Needed, 240 a year: a seat by which machined pivot blocks are bolted to painted box beams, so that blocks can be changed without cutting the frame. One pattern serves a beam 100 mm wide, seen from below, and another 120 mm wide, seen from above. From the seat's centre, the blocks' M12 bolts stand 78 mm to each side across the beam, at 0 and ±35.5 mm along it; the blocks' soles are 190 mm long across the beam. A joint pulls with 7.5 kN, through either the middle pair of bolts or the four outer ones. The middle pair holds an eye on the wider beam, the outer four a fork under the narrower one. The eye swings in the fork about an axis 33 mm below the seat's face; it is 30 mm thick, can shift 8 mm each way along the beam, and its crown of 40 mm radius rises 7 mm past that face.

The bolts stand outside the beam, where a nut can be reached from the far side, so the seat acts as a short cantilever on each side.

I use a flat S355 plate of 110 x 190 x 12 mm, welded across both webs of the beam so that the pull goes straight into them. On the narrower beam the bolts are 28 mm outside the web: 3.75 kN x 28 mm = 105 Nm, over 110 x 12²/6 mm³, is 40 MPa at the web. Between the webs the plate carries the same moment past its window, on 60 mm of width: 105 Nm over 60 x 12²/6 mm³ is 73 MPa, the highest stress and about a fifth of the steel's yield point. On the wider one 18 mm remains between web and bolt centre, enough for an M12 nut.

All six holes are 13.5 mm and are cut in every plate, so one blank serves both beams. The clearance takes up the weldments' tolerance. The middle has a 50 x 56 mm window, which the eye's crown enters. The crown is 45 mm wide at the plate's face, so 5 mm stays free on each side of it and 5 mm between it and the beam; along the beam 2 mm is left at the end of the eye's shift. Laser cutting gives outline, window and holes in one step, and the corners have 8 mm radii.

The model, in build123d:

```python
"""Swing pad."""

from functools import cache
from build123d import *

SWING_PAD_L, SWING_PAD_W, SWING_PAD_T, SWING_PAD_WINDOW, SWING_BOLT_Y, SWING_BOLT_HOLE = 110, 190, 12, (25, 28), 78, 13.5
FORK_GAP = 46
FORK_T = 25
Z = Vector(0, 0, 1)
BOTH = (-1, 1)
CUT = Mode.SUBTRACT


def corners(half_x, half_y, r=0):
    return [(sx * half_x, sy * half_y, r) for sx, sy in ((-1, -1), (1, -1), (1, 1), (-1, 1))]


def outline(points, holes=(), plane=Plane.XY):
    """A sketch through corners (x, y) or (x, y, radius), less round holes (x, y, d)."""
    with BuildSketch(plane) as sketch:
        Polygon(*[p[:2] for p in points], align=None)
        for x, y, *r in points:
            if r and r[0]:
                fillet(sketch.vertices().sort_by_distance((x, y, 0))[0], r[0])
        for x, y, d in holes:
            with Locations((x, y)):
                Circle(d / 2, mode=CUT)
    return sketch.sketch


FORK_MID = (FORK_GAP + FORK_T) / 2


@cache
def make_swing_pad():
    """Welded across load bar or top beam, along both of its webs; it takes the bolts of a fork or of an eye."""
    bolts = [(x, s * SWING_BOLT_Y, SWING_BOLT_HOLE) for x in (-FORK_MID, 0, FORK_MID) for s in BOTH]
    with BuildPart() as pad:
        extrude(outline(corners(SWING_PAD_L / 2, SWING_PAD_W / 2, 8), bolts), SWING_PAD_T, Z)
        extrude(outline(corners(*SWING_PAD_WINDOW, 4)), SWING_PAD_T, Z, mode=CUT)
    return pad.part


result = make_swing_pad()
```
